This small piece is the inner jaw of a clamp that holds a drone's camera at its set angle. There is one on each side of the craft, 300 a year in all.

Take the jaw's working face as zero. It presses outward on a nylon quadrant that has a 2.2 mm slot and is flat over a width of 5.6 mm. A side plate backs the quadrant. An M2 screw comes from outside through plate and slot, and its tip ends 2.7 mm behind the working face. It pulls 200 N.

Behind the face the housing offers a hexagonal pocket 7.1 mm across flats, from 0.3 to 1.6 mm deep, and then a 4.3 mm guide bore from 1.7 mm on. The jaw must slide freely toward the quadrant and must not turn with the screw. Nylon creeps, so keep the pressure near 10 MPa.

The pocket can stop rotation, so the jaw gets a hexagonal head, 7 mm across flats and 1.2 mm thick. Its corners are turned back to leave a round 7 mm face that won't dig into the quadrant. Less the slot and the quadrant's edges, about 19 mm² bears, so 200 N gives some 10 MPa.

Behind the head a 4 mm shank slides in the guide bore. The whole piece is 3.4 mm long and tapped M2 right through, so all 2.7 mm of screw engages and a through tap needs no run-out.

I turn it from 7 mm hexagon bar, which brings the flats with it: face, shank, thread and parting off. Aluminium 7075-T6 carries 200 N on so short a thread and adds little mass.

CAD program (CadQuery, mm):

```python
"""Lock standoff. One behind each quadrant. It slides in the housing's guide bore, the pocket holds its hexagon, and the screw draws its face (z = 0) against the quadrant"""

import math
import cadquery as cq

M2 = 2.0
STANDOFF_D = 4.0
LOCK_AF, LOCK_HEAD, LOCK_L = 7.0, 1.2, 3.4  # a lock standoff's hexagon head and its whole length

cone = (
    cq.Workplane("XZ")
    .polyline([(0, 0), (LOCK_AF / 2, 0), (LOCK_AF / 2 + LOCK_HEAD * math.sqrt(3), -LOCK_HEAD), (0, -LOCK_HEAD)])
    .close()
    .revolve(360, (0, 0), (0, 1))
)
shank = cq.Workplane("XY").circle(STANDOFF_D / 2).extrude(-LOCK_L)

post = (
    cq.Workplane("XY")
    .polygon(6, LOCK_AF / math.cos(math.pi / 6))
    .extrude(-LOCK_HEAD)
    .intersect(cone)
    .union(shank)
    .faces("<Z")
    .workplane()
    .hole(M2)
)

result = post
```
